This plate joins six arms from below and shares out the battery's current. We need 3,000 a year.

Datum: the hub's axis, x to the right as you face the craft's front, y to the rear, z up. The arms point to 0°, 60° and so on. Each stands on the plate with two M2.5 threads, 103 mm out and 11 mm either side of its line. Lift reaches the plate as 49 N in its own plane per arm.

Two leg arches bolt on from below at y = ±50: M3 at x = ±27 and ±47.4, and 2.5 mm pegs at x = ±38. A landing pushes with 100 N in all; the arches keep their bending to themselves.

Battery leads (12 AWG, 73 A peak) arrive at (±7, 63). Each arm's 16 AWG pair leaves 80 mm out, 7.5 mm either side. Two 24 AWG pairs leave at y = 36: the gimbal's at x = 9 and 14, the video transmitter's at x = -9 and -14. Plus is at x = 7, at x = ±14 and, on each arm, on the side of the larger angle. The plate carries the fuses: 80 A for the battery, 2 A for the gimbal's pair and 1 A for the video transmitter's. A signal lead drops through at (-7, -35), and another rises at (-9, 82). Speed controllers start 138 mm out. Dry use.

Structure and power meet at the same six arms, so one circuit board can do both jobs. I make it from 2 mm FR4, etched, drilled and routed, with plus on the top face and minus beneath.

The program draws the bare board; the copper and fuses go on it by these rules, which the program carries as notes. The steel screws pass through both faces and would short the battery, so both faces stay free of copper in an 8 mm circle round every screw hole, and each solder hole has 1.5 mm free round it on the other pole's face. The copper is 105 µm thick and at least 20 mm wide where it leaves the battery's holes: 73 A through 2.1 mm² is 35 A/mm², which warms it by about 30 K. The usual 35 µm would warm by well over 100 K, too much for FR4. The three fuses are soldered flat on the top face, each bridging a gap in the copper beside its plus hole.

Six lobes, 33 mm wide at the tip, reach 109 mm out, just past the arm screws. The 49 N lies in the plane of the plate. Across a lobe's net section of about 54 mm² that is under 1 MPa. A landing's 100 N, set wholly on the hub midway between the arches, bends the plate with 100 × 100 / 4 = 2,500 N mm. The lobes' tips carry little of that. Over the 95 mm between the arches' outer bolts it is about 40 MPa, and FR4 bears over 300, so 2 mm is enough.

Between the lobes the edge draws in to 77 mm, which leaves the rising lead at y = 82 free. Arc slots at 36 and 52 mm radius lighten five of the bays, and the front inner one passes the signal lead. The rear bay stays whole, because the battery's current enters there.

Solder holes follow the wires: 3.5 mm for the battery, 2 mm for the arms and 1.2 mm for the small pairs. Screw holes are 2.9 and 3.4 mm; the arches' pegs use the 2.9 mm size too.

CAD program (CadQuery, mm):

```python
"""Bottom plate. The lower plate is also the power distribution board."""

import math
import cadquery as cq

M25_CLEAR, M3_CLEAR = 2.9, 3.4
ARM_COUNT = 6
ARM_STEP = 360 // ARM_COUNT
POST_HOLE = (103, 11)
PLATE_T, LOBE_TIP, LOBE_HALF = 2, 109, 16.5
BOTTOM_BAY = 77
ARC_SLOTS = [(52, 8), (36, 6)]  # radius, width
ARC_SLOT_SPAN = 32
ESC_PAD, ESC_PAD_HOLE = (80, 7.5), 2
BATTERY_PAD, BATTERY_PAD_HOLE = (7, 63), 3.5
AUX_PADS, AUX_PAD_HOLE = [(x, 36) for x in (-14, -9, 14, 9)], 1.2  # plus and minus for video and gimbal
SHORT_LEG_HOLE = (67, 16)  # on every lobe; the arches' outer bolts use four of the twelve
LEG_Y = 50
LEG_PEG_X = 38
LEG_BOLTS = [27, round(math.hypot(*SHORT_LEG_HOLE) * math.cos(math.radians(ARM_STEP) - math.atan2(*SHORT_LEG_HOLE[::-1])), 2)]


def polar(radius, angle, centre=(0, 0)):
    return centre[0] + radius * math.cos(math.radians(angle)), centre[1] + radius * math.sin(math.radians(angle))


def corners(x, y):
    return [(x, y), (-x, y), (-x, -y), (x, -y)]


ARM_ANGLES = [ARM_STEP * k for k in range(ARM_COUNT)]


def plate_blank(bay, flare):
    """Six lobes with rounded bays between them; bay is the distance to a bay's floor."""
    root_half = LOBE_HALF + flare
    root_x = (bay - root_half * math.sin(math.radians(ARM_STEP / 2))) / math.cos(math.radians(ARM_STEP / 2))
    lobe = [(root_x, -root_half), (LOBE_TIP, -LOBE_HALF), (LOBE_TIP, LOBE_HALF), (root_x, root_half)]
    points = [polar(y, angle + 90, polar(x, angle)) for angle in ARM_ANGLES for x, y in lobe]
    return (
        cq.Workplane("XY")
        .polyline(points).close()
        .extrude(PLATE_T)
        .edges("|Z").filter(lambda e: e.Center().Length > LOBE_TIP - 5).fillet(1.5)  # lobe tips
        .edges("|Z").filter(lambda e: e.Center().Length < LOBE_TIP - 5).fillet(20)  # lobe roots
    )


def arc_slot(radius, width, angle):
    """A round-ended slot along an arc, centred on angle."""
    start, end = angle - ARC_SLOT_SPAN / 2, angle + ARC_SLOT_SPAN / 2
    inner, outer = radius - width / 2, radius + width / 2
    return (
        cq.Workplane("XY")
        .moveTo(*polar(outer, start))
        .threePointArc(polar(outer, angle), polar(outer, end))
        .threePointArc(polar(width / 2, end + 90, polar(radius, end)), polar(inner, end))
        .threePointArc(polar(inner, angle), polar(inner, start))
        .threePointArc(polar(width / 2, start - 90, polar(radius, start)), polar(outer, start))
        .close()
        .extrude(PLATE_T)
    )


def on_lobes(x, y):
    """A pair of places on each of the six lobes."""
    return [polar(side, angle + 90, polar(x, angle)) for angle in ARM_ANGLES for side in (y, -y)]


# Copper: 105 µm on both faces, plus on top and minus beneath, at least 20 mm wide where it leaves the battery's holes.
# Both faces are bare in an 8 mm circle round each screw hole, and the other pole's face for 1.5 mm round each solder hole.
# Fuses lie on the top face, across gaps beside the plus holes: battery 80 A, gimbal 2 A, video transmitter 1 A.
plate = plate_blank(BOTTOM_BAY, 3)

for angle in (a + ARM_STEP / 2 for a in ARM_ANGLES if a != ARM_STEP):  # the rear bay has the battery pads
    for radius, width in ARC_SLOTS:
        plate = plate.cut(arc_slot(radius, width, angle))

for diameter, places in (
    (M25_CLEAR, on_lobes(*POST_HOLE) + corners(LEG_PEG_X, LEG_Y)),
    (M3_CLEAR, on_lobes(*SHORT_LEG_HOLE) + corners(LEG_BOLTS[0], LEG_Y)),
    (ESC_PAD_HOLE, on_lobes(*ESC_PAD)),
    (BATTERY_PAD_HOLE, corners(*BATTERY_PAD)[:2]),
    (AUX_PAD_HOLE, AUX_PADS),
):
    plate = plate.pushPoints(places).circle(diameter / 2).cutBlind(PLATE_T)

result = plate
```
